- Tyre for one of two wheels that turn side by side in the caster of a 10 t cart.
- Datum: the wheel's axis and its middle plane.
- Core: steel rim 250 across and 80 wide, finished before the tyre is put on.
- The axle stands 150 above the floor.
- The twin wheel's middle plane is 90 away, and it may turn the opposite way. The fork's cheek is 56 away on the other side.
- Load: 27 kN, and up to 54 kN for a moment when only this wheel meets a ridge. Speed up to 20 m/min, with swivelling at a standstill.
- Concrete floors with joints, swarf and oil.
- 240 a year.

With the rim at 250 and the floor 150 below the axle, 25 mm is left for the tyre. It has to carry 27 kN on about 65 mm of flat width, some 415 N per millimetre, and twice that on a ridge. That calls for cast polyurethane of 95 Shore A, which also stands oil and cutting by swarf better than soft rubber. Its life under this load is to be tested.

It is poured round the finished core in a two-part mould and bonds to the rim, so nothing can creep. At 240 a year a simple mould is enough.

The sides lean in by 3 from rim to tread. This lets the tyre leave the mould, and widens the gap to the twin from 10 at the rim to 16 at the floor, where the tyre bulges. Radii of 5 keep the edges from chipping at floor joints.

The part in CadQuery (millimetres):

```python
"""Caster tread."""

import cadquery as cq

WHEEL_D = 300
TREAD = 25
TWIN_W = 80

RIM_D = WHEEL_D - 2 * TREAD
width = TWIN_W

crown = width / 2 - 3
tread = (
    cq.Workplane("XZ")
    .polyline([
        (RIM_D / 2, -width / 2),
        (WHEEL_D / 2, -crown),
        (WHEEL_D / 2, crown),
        (RIM_D / 2, width / 2),
    ])
    .close()
    .revolve(360, (0, 0, 0), (0, 1, 0))
    .edges("%CIRCLE")
    .edges(cq.selectors.RadiusNthSelector(-1))
    .fillet(5)
)

result = tread
```
